The lower end of a model helicopter's mast needs steadying below the main gear. Design the part that does it.

Datum: the mast's axis and the underside of the lower deck. Two posts, 4.5 mm across with M2 threads in their ends, hang 16 mm down from the deck, 44.5 and 59 mm behind the mast. The mast is 4 mm in diameter and ends 19.5 mm down. It runs in a flanged ball bearing, 4 x 8 x 3 mm, with a flange of 9.2 x 0.6 mm. A turning sleeve comes down to 15.1 mm, so the flange must stay below that.

At peak power the gear loads this bearing with 14 N sideways and 5 N to the rear. The mast's position is set by two bearings higher up; your part must not force it out of line. We build 1,000 machines a year.

The loads lie in the plane of the plate, so a thin one will do: 1.5 mm phenolic laminate, drilled and routed to shape. The 14 N acts 44.5 mm from the first post and bends the plate edgewise with 620 N mm. At that post it is 11.6 mm wide and sees about 19 MPa. Under 14 N the bearing gives way by some 0.7 mm sideways, to be confirmed on a sample: 0.2 mm in the arm, 0.1 mm in the plate between the posts (both at 7 GPa), and 0.4 mm as the aluminium posts bend under 57 and 43 N. So soft a support takes less than the 14 N, and the two bearings higher up take the rest.

The plate is 15 mm wide round the bearing, which leaves 3.5 mm beside the hole, and tapers to the rear.

The bearing's flange lies on top, 0.3 mm below the sleeve. Its seat is bored to 8.03 mm for bonding, since a press fit could split the laminate. The post holes are 2.2 mm for M2 screws, so the plate can settle on the mast before it is tightened.

CAD program (CadQuery, mm):

```python
"""Keel. The mast's axis is x = y = 0, and +x points to the rear; z = 0 is the plate's underside, 17.5 mm below the underside of the lower deck."""

import cadquery as cq

M1_6 = 1.6
M2 = 2
M3 = 3
CLEAR = {M1_6: 1.8, M2: 2.2, M3: 3.2}
BOND = 0.03
BEARINGS = {"MR74": (4, 7, 2.5, 0), "MF74": (4, 7, 2.5, 8.2), "MR84": (4, 8, 3, 0), "MF84": (4, 8, 3, 9.2), "MR63": (3, 6, 2.5, 0), "MF63": (3, 6, 2.5, 7.2), "682": (2, 5, 1.5, 0), "6700": (10, 15, 4, 0)}
BONDED = {size: outside + BOND for size, (_, outside, _, _) in BEARINGS.items()}  # in thin plate, where no ram reaches, or where the ring is pushed both ways
PLATE_T = 1.5
KEEL_POSTS = [(44.5, 0), (59, 0)]


outline = (
    cq.Sketch()
    .polygon([(-8, 7.5), (20, 7.5), (63.5, 4.5), (63.5, -4.5), (20, -7.5), (-8, -7.5), (-8, 7.5)])
    .vertices("not (<X or >X)")
    .fillet(20)
    .reset()
    .vertices("<X")
    .fillet(7)
    .reset()
    .vertices(">X")
    .fillet(3.5)
    .reset()
)

keel = cq.Workplane("XY").placeSketch(outline).extrude(PLATE_T)
keel = keel.faces(">Z").workplane(origin=(0, 0, 0)).hole(BONDED["MF84"])
keel = keel.faces(">Z").workplane(origin=(0, 0, 0)).pushPoints(KEEL_POSTS).hole(CLEAR[M2])

result = keel
```
